Please design the cross shaft on which two things rock in our load port: the door's arm, and outside it the frame that maps the wafers. The frame also tilts by itself, by 4.2°.

Distances are from the middle, the same to both sides. The arm's two side bars lie between 28 and 40 mm and are bored 12.03 mm. An M5 hole tapped from the rear of each bar points at the shaft's axis at 34 mm. Ball bearings with a 12 mm bore sit from 46 to 54 mm. Loose rings with a 12.03 mm bore fill the spaces beside them, out to 56.9 mm. Then come the frame's polymer bushes, 8 mm bore, from 57 to 66 mm, in seats closed at 67.5 mm.

The shaft turns with the arm. If the door jams while it opens, the pivot carries 829 N: 633 N from the cylinder and 196 N from the door. Alcohol wipes; 400 a year.

Arm, bearings and rings all have 12 mm bores, so the shaft keeps one diameter, 12.01 mm, out to 56.9 mm each way. That is 0.01 mm of interference in the bearings and a slip fit in the rest, and the shaft can be pushed in from either side. Beyond it, journals of 7.96 mm run in the frame's bushes with 0.04 mm of play. They end at 66 mm, 1.5 mm short of the closed seats.

Two flats, 0.5 mm deep and 8 mm long, lie under the arm's set screws. They make the shaft turn with the arm, and marks from the screws stay below the round surface, so it can still be drawn out.

Each bearing takes 415 N, 16 mm from the middle of the arm's bar. At the flat that is 415 x 16/163 = 41 MPa, which 303 carries easily without hardening. It turns well and resists the alcohol. The shaft is turned with stock, the flats are milled, then seat and journals are ground in one holding, so that they share one axis. In a plain corner between journal and shoulder the grinding wheel would leave a small radius, and the bush, about 0.1 mm away, could ride up on it. So each journal has a groove against the shoulder, 1 mm wide and 0.2 mm deep, turned to 7.56 mm before the grinding. It leaves the bush 7.6 mm of journal to run on.

CAD program (FreeCAD, mm):

```python
"""Pivot shaft."""

import FreeCAD as App
import Part
from FreeCAD import Vector

BEARING_TIGHT = 0.01  # k6: the shaft is so much over the bearings' bore


def row(count, pitch, middle=0):
    return [middle + (k - (count - 1) / 2) * pitch for k in range(count)]


ARM_HALF = 40
ARM_BAR = 12
SET_SCREWS = row(2, 2 * ARM_HALF - ARM_BAR)
FORK_INSIDE = 41
FORK_T = 15.88
FORK_HALF = FORK_INSIDE + FORK_T
BUSH_Y = 57  # flanges of the mapper's bushes
PIVOT_BEARING = (12, 17.1, 28, 8)  # 6001
BUSH = (8, 10, 15, 9)  # bore, outside, flange, length
SHAFT_SEAT, SHAFT_JOURNAL, SHAFT_END = PIVOT_BEARING[0] + BEARING_TIGHT, BUSH[0] - 0.04, BUSH_Y + BUSH[3]
JOURNAL_RELIEF = (1, 0.2)  # groove at the shoulder, in which the grinding wheel runs out: width, depth


def span(size, middle=0):
    return (middle - size / 2, middle + size / 2)


def block(x, y, z):
    return Part.makeBox(x[1] - x[0], y[1] - y[0], z[1] - z[0], Vector(x[0], y[0], z[0]))


def turned(*profile):
    """The solid of revolution about z whose half section runs through (radius, z)."""
    points = [Vector(r, 0, z) for r, z in profile]
    section = Part.Face(Part.makePolygon(points + points[:1]))
    return section.revolve(Vector(0, 0, 0), Vector(0, 0, 1), 360)


seat, journal, end, flat = SHAFT_SEAT / 2, SHAFT_JOURNAL / 2, SHAFT_END, 0.5
neck, neck_end = journal - JOURNAL_RELIEF[1], FORK_HALF + JOURNAL_RELIEF[0]
half = [(seat, FORK_HALF - 0.5), (seat - 0.5, FORK_HALF), (neck, FORK_HALF), (neck, neck_end), (journal, neck_end),
        (journal, end - 0.5), (journal - 0.5, end), (0, end)]
shaft = turned(*half[::-1], *[(r, -z) for r, z in half])
for screw in SET_SCREWS:
    shaft = shaft.cut(block((-seat - 1, flat - seat), span(2 * seat), span(8, screw)))

result = shaft
Part.show(result)
```
